A disc magnet rides on a springy film leg, and we need the piece that attaches it.

The magnet is 6 mm across and 0.75 mm thick, with 0.15 mm chamfers, and weighs 0.161 g. The leg is polypropylene film, 10 mm wide and 0.12 mm thick. Between its two hinges lies a blade 20 mm long, and the blade itself must bend for the robot to move. The magnet's centre sits on the leg's middle line, 10 mm above the leg's lower end. Whatever length of blade you stiffen makes the spring harder and costs drive current.

A coil pulls and pushes the magnet, with a torque of 0.48 mN·m at mid-stroke about the leg's lower hinge, 8.5 mm below the magnet's centre. The joint should add as little as possible to the distance between magnet and coil. Room temperature, with a coil pole close by that can warm to about 73 °C. Quantity: 15 a year.

Sticking down the whole disc would stiffen 6 mm of a 20 mm blade. A strip of double-sided polyester tape laid across the leg stiffens only 2 mm, and the blade can curve away under the rest of the magnet.

The strip is 2 mm along the leg and 5 mm across it. Its corners are √(1² + 2.5²) = 2.7 mm from the centre, inside the magnet's flat, which ends at 2.85 mm. The tape is 0.2 mm thick, which adds little to the magnetic gap.

The narrow strip pays for this in stress. Part of that torque is plain force on the lever to the hinge, but taken whole at the strip, as the worst case, it gives about 0.14 MPa at the long edges, over 5 × 2²/6 = 3.3 mm³. That is high for a peeling load if it lasts, so the tape needs a strong adhesive and a pull test. Ordinary adhesives grip polypropylene poorly: take an acrylic one made for low-surface-energy plastics and rated for the pole's 73 °C, and pull it on the film itself. Strips are cut on their liners.

The model, in CadQuery:

```python
"""Magnet tape. A narrow strip across a leg, which carries its magnet and leaves the blade free to bend under it."""

import cadquery as cq

TAPE_T = 0.2
MAGNET_TAPE_L, MAGNET_TAPE_W = 2, 5  # along and across the leg

tape = cq.Workplane("XY").box(
    MAGNET_TAPE_L, MAGNET_TAPE_W, TAPE_T, centered=(True, True, False)
)

result = tape
```
